Two antennas have to stand clear of a floating robot's solar roof, on a bracket of which 500 are needed a year. It fixes to an upright plate by two M4 studs 44 mm apart; measured from the point midway between them, the plate's rim juts out 12 mm at 19 mm above, with screw tips under it down to 15 mm above, the roof overhangs the first 110 mm at 30 mm above, and from 45 mm out the float's deck can rise to 12 mm below, and from 280 mm out its rim to 2 mm above. It carries a round satellite antenna, 62 mm across and 70 g, with M3 threads 30 mm apart, and a stick-on mobile antenna of 122 x 22 mm and 25 g that should point up and away from it; their leads start from sockets 24 mm either side of the middle and 17 mm below, and it must not detune them, must stand sun and rain, and must bear 10 N at its tip.

Metal beside the antennas would detune them, so the arm is plastic, and ASA keeps its strength in the sun. For 500 a year I cut it from 4 mm sheet on a router and bend it hot, without a mould. A laser would scorch ASA and give off hydrogen cyanide. The stud holes lie less than 2 mm from the root's bend, where the heat would draw them out of shape, so they are drilled after bending.

The root folds down against the plate, and the arm runs out under the plate's rim, 80 mm wide. The satellite antenna's screws are 168 mm out. Its near edge is then at 137 mm, clear of the roof. Two 12 mm holes at 90 mm let the leads and their plugs come up from below.

At the round antenna's far edge the arm narrows to a tongue 26 mm wide and 132 mm long, bent up by 30°, which carries the mobile antenna. The tip is about 330 mm from the plate, so 10 N gives 10 x 330 / (71 x 4² / 6) = 17 MPa across the stud holes, well within what ASA bears.

CAD program (CadQuery, mm):

```python
"""Antenna arm. Plastic, which leaves the antennas in tune and gives way to a knock.

Its root lies against the upright plate at y = 0, and it runs out along -y. z = 0 is the arm's underside, 8 above the studs.
ARM_Z and ARM_STUD_Z are the heights of that underside and of the studs in the robot; only their difference counts here.
"""

import math
import cadquery as cq

M3_CLEAR, M4_CLEAR = 3.4, 4.5
PORT_X = 24
ARM_W, ARM_T, ARM_Z, ARM_L, ARM_TAPER, ARM_ROOT = 80, 4, 205, 212, 22, 19
ARM_STUD_X, ARM_STUD_Z, ARM_HOLE_Y, ARM_HOLE = 22, 197, 90, 12
TONGUE_W, TONGUE_L, TONGUE_ANGLE = 26, 132, 30
PUCK_Y = 168
PUCK_PITCH = 30
SIDES = (-1, 1)

x, bend = ARM_W / 2, 2 * ARM_T
angle = math.radians(TONGUE_ANGLE)

# the bent sheet from the side: root, arm and tongue
sheet = (
    cq.Workplane("YZ")
    .moveTo(0, ARM_T - ARM_ROOT)
    .lineTo(0, ARM_T - bend)
    .tangentArcPoint((-bend, ARM_T), relative=False)
    .lineTo(-ARM_L, ARM_T)
    .tangentArcPoint((-ARM_L - ARM_T * math.sin(angle), bend - ARM_T * math.cos(angle)), relative=False)
    .polarLine(TONGUE_L, 180 - TONGUE_ANGLE)
    .polarLine(ARM_T, 270 - TONGUE_ANGLE)
    .polarLine(TONGUE_L, -TONGUE_ANGLE)
    .tangentArcPoint((-ARM_L, 0), relative=False)
    .lineTo(-bend, 0)
    .tangentArcPoint((-ARM_T, ARM_T - bend), relative=False)
    .lineTo(-ARM_T, ARM_T - ARM_ROOT)
    .close()
    .extrude(ARM_W, both=True)
)

# its outline and holes from above
half = [(x, 0), (x, ARM_TAPER - ARM_L), (TONGUE_W / 2, 3 - ARM_L), (TONGUE_W / 2, -ARM_L - TONGUE_L)]
outline = (
    cq.Workplane("XY")
    .polyline([(-u, v) for u, v in half] + half[::-1])
    .close()
    .pushPoints([(side * PORT_X, -ARM_HOLE_Y) for side in SIDES])  # the antenna leads and their plugs go through here
    .circle(ARM_HOLE / 2)
    .pushPoints([(side * PUCK_PITCH / 2, -PUCK_Y) for side in SIDES])
    .circle(M3_CLEAR / 2)
    .extrude(TONGUE_L, both=True)
)

studs = (
    cq.Workplane("XZ")
    .pushPoints([(side * ARM_STUD_X, ARM_STUD_Z - ARM_Z) for side in SIDES])
    .circle(M4_CLEAR / 2)
    .extrude(1.5 * ARM_T, both=True)
)

result = sheet.intersect(outline).cut(studs)
```
